We need the upper housing of a model-car servo, 50,000 a year, used in dry dust. Heights are from the servo's underside, x from mid-length toward the lead, shafts at y = 0.

- Below: seam at 24.6, with a lip 38.9 × 18.2, 1 high; 2.0 screws at ±17.8, ±7.5 reach 30.7
- Tray: mounting face 28.6, screws 48 × 10, rubber mounts for 5.4 holes with 3.4 throats
- Output, x 10.35: bearing 6 × 10 × 3 from 35.1; 6.0 shaft; horn from 39.9
- Two bushes 3.6 × 1.7, lower faces 34.5, x −0.65 and −10.25
- Wheels to clear: 17.1 across up to 31.6 at x 10.35; 15.2 up to 34.4 at −0.65; 15.9 up to 27.5 at −10.25, and above it a bell 9.6 across up to 31.9 and a pinion 5.5 across up to 34.5

A 2.0 pin on the output, 5.9 from its axis and reaching 34.0, must be stopped 90° each side of +x. At the stall torque of 0.71 N m it presses with 120 N.

This part takes the horn's pull, the end stops and the tray, in a shape full of bosses. Moulded glass-filled nylon makes it in one piece; the mould parts at the underside of the lugs.

The lugs are 2.3 mm thick with a 0.8 mm fillet at the root and a low rib along each. Their holes lie at 48.4 × 10 mm, and the rubber takes up the difference.

Twelve crush ribs grip the bearing, and its shoulder touches only the outer ring. The hole above is 6.4 mm, clear of the shaft. The bushes reach 36.2 mm, so the roof is raised to 37.2 over them, while the ends stay lower at 34.1.

Each end stop is a post 2.6 mm thick behind the pin, joined to ceiling and side wall. A cradle 0.6 mm deep spreads the 120 N over the pin's round instead of a line. The screws form their own threads, about 5 mm long, in tapered pilot holes.

The part in build123d (millimetres):

```python
"""Top case."""

from collections import namedtuple
from functools import cache
from math import radians, tan
from build123d import *

LENGTH, WIDTH, HEIGHT = 40.7, 20.0, 39.4
CORNER_R, EDGE_R = 0.8, 0.3
DRAFT = 0.5
HIGH_SEAM_Z = 24.6
LUG_Z, LUG_T, LUG_SPAN, LUG_R, LUG_ROOT_R = 28.6, 2.3, 54.4, 1.2, 0.8
MOUNT_X, MOUNT_Y, MOUNT_D, THROAT = 48.4, 10.0, 5.4, 3.4  # for the standard servo tray, 48 x 10; rubber mounts take up the difference
LUG_RIB_W, LUG_RIB_H = 1.5, 0.4
SHOULDER_Z, SHOULDER_L = 34.1, 40.2
ROOF_Z, ROOF_FRONT_X, ROOF_RUN, ROOF_R = 37.2, -14.5, 2.0, 3.6
LABEL_X, LABEL_L, LABEL_W, LABEL_R, LABEL_DEPTH = -3.5, 10.0, 15.4, 1.4, 0.2
BOSS_FOOT_R, BOSS_WAIST_R, BOSS_TOP_R, BOSS_Z, RING_R = 9.0, 7.5, 5.6, 39.0, 4.8
OUTPUT_X = LENGTH / 2 - 10
Gear = namedtuple("Gear", "module teeth shift backlash", defaults=(0.015,))
MOTOR_PINION, FIRST_WHEEL = Gear(0.3, 12, 0.35), Gear(0.3, 52, -0.45, backlash=0.04)
SECOND_PINION = Gear(0.4, 11, 0.4)
THIRD_PINION, OUTPUT_WHEEL = Gear(0.5, 11, 0.4), Gear(0.5, 33, -0.4, backlash=0.025)


def tip_r(gear):
    return gear.module * (gear.teeth / 2 + 1 + gear.shift)


def centres(pinion, wheel):
    return pinion.module * (pinion.teeth + wheel.teeth) / 2


CENTRE_X = OUTPUT_X - centres(THIRD_PINION, OUTPUT_WHEEL)
MOTOR_X = CENTRE_X - centres(MOTOR_PINION, FIRST_WHEEL)
WASHER_T = 0.1
PRESS = 0.04
BUSH_D, BUSH_L, BUSH_PROUD = 3.6, 1.7, 0.1  # the bushes' faces take the gears' ends
CRUSH_R, CRUSH = 0.4, 0.05  # moulded crush ribs: radius, and half the interference across them
FIRST_PINION_Z, FIRST_PINION_L = 23.9, 3.7
THIRD_SEAT_L = 2.1
THIRD_FACE = 4.4
THIRD_PINION_Z = FIRST_PINION_Z + FIRST_PINION_L + WASHER_T
THIRD_WHEEL_Z = THIRD_PINION_Z + THIRD_FACE
END_FLOAT = 0.3  # of the stack on each pin between the two mouldings, drawn lying down; wheels pass each other at 0.5
THRUST_Z = THIRD_WHEEL_Z + THIRD_SEAT_L + END_FLOAT
BUSH_BOSS_Z = THRUST_Z + BUSH_PROUD
UPPER_BEARING = (6, 10, 3)
UPPER_BEARING_Z = 35.1
RACE_T = 0.5
UPPER_SEAT_D, SEAT_RIBS = UPPER_BEARING[1] + 0.1, 12  # in nylon, with crush ribs
STOP_PIN_D = 2.0
STOP_PIN_R = 5.9
WALL = 1.2
FIT = 0.05
ROOT_R = 0.3
LIP_H, LIP_T = 1.0, 0.8
ROOM_R = 0.5
WELL_L, WELL_W = 37.3, 16.6  # the opening inside the lip of the case below
SCREW_X = 17.8
SCREW_Y = 7.5
PILOT_D = 1.65
PILOT_TOP_Z = 32.4
TOP_POST_R = 2.0
RIB_T = 1.0
TIP_GAP = 0.25
BUSH_BOSS_D = 5.6
CEILING_Z, SEAT_D, SEAT_Z, SHAFT_HOLE_D = 35.8, 12.0, 34.6, 6.4
STOP_T, STOP_CRADLE, STOP_Y, STOP_Z = 2.6, 0.6, 5.0, 32.1
SLOPE = tan(radians(DRAFT))
ON_BASE = (Align.CENTER, Align.CENTER, Align.MIN)
CORNERS = [(sx * SCREW_X, sy * SCREW_Y) for sx in (-1, 1) for sy in (-1, 1)]


def level(z):
    return Plane.XY.offset(z)


def rounded(length, width, radius, x=0):
    with BuildSketch() as outline:
        with Locations((x, 0)):
            RectangleRounded(length, width, radius)
    return outline.sketch


def case_outline(z, inset=0):
    """The outer wall at a height under the lugs, where the case is widest."""
    inset += (LUG_Z - z) * SLOPE
    return rounded(LENGTH - 2 * inset, WIDTH - 2 * inset, max(CORNER_R - inset, EDGE_R))


def room_outline(length, width, post_r, corner_r=ROOM_R):
    """A room with a screw post in each corner."""
    with BuildSketch() as outline:
        Rectangle(length, width)
        with Locations(*[(x + (5 if x > 0 else -5), y + (5 if y > 0 else -5)) for x, y in CORNERS]):
            RectangleRounded(10 + 2 * post_r, 10 + 2 * post_r, post_r, mode=Mode.SUBTRACT)
        fillet([v for v in outline.vertices() if abs(v.X) > length / 2 - 0.01 or abs(v.Y) > width / 2 - 0.01], corner_r)
    return outline.sketch


def drafted(outline, wide_z, narrow_z, angle=DRAFT, end_r=0):
    """A prism that narrows from one height to another, up or down; end_r rounds its narrow end."""
    with BuildPart() as prism:
        extrude(level(wide_z) * outline, amount=narrow_z - wide_z, dir=(0, 0, 1))
        draft(prism.faces().sort_by(Axis.Z)[1:-1], Plane((0, 0, wide_z), z_dir=(0, 0, narrow_z - wide_z)), angle)
        if end_r:
            fillet(prism.edges().group_by(Axis.Z)[-1 if narrow_z > wide_z else 0], end_r)
    return prism.part


def taper_pin(d, narrow_z, wide_z):
    """A drafted boss or cored hole, of diameter d at its narrow end."""
    length = abs(wide_z - narrow_z)
    with BuildPart() as pin:
        Cone(d / 2, d / 2 + length * SLOPE, length, align=ON_BASE)
    return Plane((0, 0, narrow_z), x_dir=(1, 0, 0), z_dir=(0, 0, wide_z - narrow_z)) * pin.part


def section(*points):
    """Half the section of a round piece, from (radius, height) points."""
    with BuildSketch(Plane.XZ) as half:
        with BuildLine():
            Polyline(*points, close=True)
        make_face()
    return half.sketch


def crush_rib(length):
    """A round rib from z = 0, pointed at its top as a lead-in."""
    with BuildPart() as rib:
        revolve(section((0, 0), (CRUSH_R, 0), (CRUSH_R, length - CRUSH_R), (CRUSH_R / 2, length), (0, length)), Axis.Z)
    return rib.part


@cache
def top_case_skin():
    lug_top = LUG_Z + LUG_T
    with BuildPart() as roof:  # raised over the gear pins
        add(drafted(rounded(LUG_SPAN, WIDTH, LUG_R), LUG_Z, ROOF_Z))
        sunk = 0.2  # of its height: the slopes run on into the shoulder
        foot_z = SHOULDER_Z - sunk * (ROOF_Z - SHOULDER_Z)
        with BuildSketch(Plane.XZ):
            Polygon((ROOF_FRONT_X - sunk * ROOF_RUN, foot_z), (OUTPUT_X + sunk * ROOF_RUN, foot_z),
                    (OUTPUT_X - ROOF_RUN, ROOF_Z), (ROOF_FRONT_X + ROOF_RUN, ROOF_Z), align=None)
        extrude(amount=WIDTH, both=True, mode=Mode.INTERSECT)
        fillet([e for e in roof.edges() if e.center().X < ROOF_FRONT_X + ROOF_RUN and foot_z + 1 < e.center().Z < ROOF_Z - 1], ROOF_R)
        fillet(roof.edges().group_by(Axis.Z)[-1].sort_by(Axis.X)[:-1], EDGE_R)
    with BuildPart() as lugs:
        add(drafted(rounded(LUG_SPAN, WIDTH, LUG_R), LUG_Z, lug_top + LUG_ROOT_R))
        with BuildSketch(level(lug_top)):  # what is cleared above the lugs leaves a fillet round the shoulder
            Rectangle(2 * LUG_SPAN, 2 * WIDTH)
            RectangleRounded(SHOULDER_L - 2 * FIT - 2 * LUG_T * SLOPE, WIDTH - 2 * FIT - 2 * LUG_T * SLOPE, LUG_R, mode=Mode.SUBTRACT)
        clear = extrude(amount=2, mode=Mode.PRIVATE)
        add(clear.fillet(LUG_ROOT_R, clear.faces().sort_by(Axis.Z)[0].inner_wires()[0].edges()), mode=Mode.SUBTRACT)
    with BuildPart() as skin:
        add(drafted(rounded(SHOULDER_L, WIDTH, LUG_R), LUG_Z, SHOULDER_Z))
        fillet(skin.edges().group_by(Axis.Z)[-1], EDGE_R)
        add(roof.part)
        add(lugs.part)
        add(drafted(case_outline(LUG_Z), LUG_Z, HIGH_SEAM_Z))
        with BuildSketch(Plane.XZ) as rib:  # a low rib along each lug
            root_x, rib_z = SHOULDER_L / 2 - 0.1, lug_top + LUG_RIB_H
            Polygon((root_x - 1, lug_top - 1), (LUG_SPAN / 2 - 1, lug_top - 1), (LUG_SPAN / 2 - 0.1, lug_top), (LUG_SPAN / 2 - 0.1 - LUG_RIB_H, rib_z),
                    (root_x, rib_z), (root_x, rib_z + 2), (root_x - 1, rib_z + 2), align=None)
            fillet([v for v in rib.vertices() if abs(v.X - root_x) + abs(v.Y - rib_z) < 0.01], LUG_ROOT_R + LUG_RIB_H)
            mirror(about=Plane.YZ)
        extrude(amount=LUG_RIB_W / 2, both=True)
        with Locations((OUTPUT_X, 0)):  # output boss, with a raised ring
            add(revolve(section((0, SHOULDER_Z), (BOSS_FOOT_R, SHOULDER_Z), (BOSS_WAIST_R, ROOF_Z), (BOSS_TOP_R, BOSS_Z),
                                (RING_R, BOSS_Z), (RING_R - 0.05, HEIGHT), (0, HEIGHT)), Axis.Z, mode=Mode.PRIVATE))
        fillet([e for e in skin.edges().filter_by(GeomType.CIRCLE) if abs(e.radius - BOSS_TOP_R) < 0.01], 2 * EDGE_R)
        with BuildSketch(level(LUG_Z)):  # four mounting holes, open toward the ends
            with GridLocations(MOUNT_X, MOUNT_Y, 2, 2):
                Circle(MOUNT_D / 2)
            with GridLocations(LUG_SPAN, MOUNT_Y, 2, 2):
                Rectangle(LUG_SPAN - MOUNT_X, THROAT)
        extrude(amount=LUG_T + 0.5, mode=Mode.SUBTRACT)
        extrude(level(ROOF_Z) * rounded(LABEL_L, LABEL_W, LABEL_R, LABEL_X), amount=-LABEL_DEPTH, mode=Mode.SUBTRACT)
    return skin.part


@cache
def make_top_case():
    lip_z, shoulder_ceiling = HIGH_SEAM_Z + LIP_H, SHOULDER_Z - WALL
    seat_r, seat_top = UPPER_SEAT_D / 2, UPPER_BEARING_Z + UPPER_BEARING[2]
    land_r = UPPER_BEARING[1] / 2 - RACE_T
    inner_w = WIDTH - 2 * WALL
    with BuildPart() as room:  # the gear room
        add(drafted(room_outline(SHOULDER_L - 2 * WALL, inner_w, TOP_POST_R), lip_z, shoulder_ceiling, end_r=ROOT_R))
        front = ROOF_FRONT_X + ROOF_RUN
        add(drafted(rounded(OUTPUT_X - ROOF_RUN - front, inner_w - 0.2, ROOF_R - WALL, (front + OUTPUT_X - ROOF_RUN) / 2 - 0.3), shoulder_ceiling - 2 * ROOT_R, CEILING_Z, end_r=ROOT_R))
        with Locations((OUTPUT_X, 0, shoulder_ceiling)):
            Cone(BOSS_FOOT_R - 0.9, SEAT_D / 2 + RIB_T, CEILING_Z - shoulder_ceiling, align=ON_BASE)
        with Locations((OUTPUT_X, 0)):  # round the output wheel
            add(taper_pin(2 * (tip_r(OUTPUT_WHEEL) + TIP_GAP), STOP_Z, lip_z))
        with Locations((MOTOR_X, 0, shoulder_ceiling)):
            Cylinder(tip_r(SECOND_PINION) + TIP_GAP, BUSH_BOSS_Z - shoulder_ceiling, align=ON_BASE)
    with BuildPart() as case:
        add(top_case_skin())
        add(room.part, mode=Mode.SUBTRACT)
        extrude(level(lip_z) * rounded(WELL_L + 2 * (LIP_T + FIT), WELL_W + 2 * (LIP_T + FIT), ROOM_R), amount=-LIP_H, mode=Mode.SUBTRACT)  # rebate
        with Locations((OUTPUT_X, 0, SEAT_Z)):  # bearing seat
            Cylinder(SEAT_D / 2, CEILING_Z - SEAT_Z, align=ON_BASE)
        with Locations((OUTPUT_X, 0)):
            add(revolve(section((0, SEAT_Z), (seat_r + 0.3, SEAT_Z), (seat_r, SEAT_Z + 0.3), (seat_r, seat_top),
                                (land_r, seat_top), (land_r, seat_top + 0.2), (SHAFT_HOLE_D / 2, seat_top + 0.2),
                                (SHAFT_HOLE_D / 2, HEIGHT), (0, HEIGHT)), Axis.Z, mode=Mode.PRIVATE), mode=Mode.SUBTRACT)
        with BuildSketch(level(STOP_Z)):  # two end stops, each with a cradle for the stop pin
            with Locations(*[(OUTPUT_X - STOP_PIN_D / 2 - STOP_T, side * (STOP_Y + inner_w / 2 + 0.3) / 2) for side in (-1, 1)]):
                Rectangle(STOP_T + STOP_CRADLE, inner_w / 2 + 0.3 - STOP_Y, align=(Align.MIN, Align.CENTER))
            with Locations((OUTPUT_X, 0)):
                Circle(seat_r + 0.1, mode=Mode.SUBTRACT)
        add(extrude(amount=CEILING_Z - STOP_Z, mode=Mode.PRIVATE) & top_case_skin())
        with Locations(*[(OUTPUT_X + FIT, side * STOP_PIN_R, STOP_Z) for side in (-1, 1)]):
            Cylinder(STOP_PIN_D / 2 + FIT, SEAT_Z - STOP_Z, align=ON_BASE, mode=Mode.SUBTRACT)
        with Locations((OUTPUT_X, 0, seat_top)):  # crush ribs grip the bearing
            with PolarLocations(UPPER_BEARING[1] / 2 - CRUSH + CRUSH_R, SEAT_RIBS):
                add(crush_rib(seat_top - SEAT_Z - 0.3), rotation=(180, 0, 0))
        with Locations((CENTRE_X, 0, BUSH_BOSS_Z), (MOTOR_X, 0, BUSH_BOSS_Z)):  # seats of the pin bushes
            Cylinder(BUSH_BOSS_D / 2, CEILING_Z - BUSH_BOSS_Z, align=ON_BASE)
            Cylinder((BUSH_D - PRESS) / 2, BUSH_L - BUSH_PROUD, align=ON_BASE, mode=Mode.SUBTRACT)
        pilot = taper_pin(PILOT_D - 0.05, PILOT_TOP_Z, lip_z)
        with Locations(*CORNERS):  # the case screws form their threads here
            add(pilot, mode=Mode.SUBTRACT)
    return case.part


result = make_top_case()
```
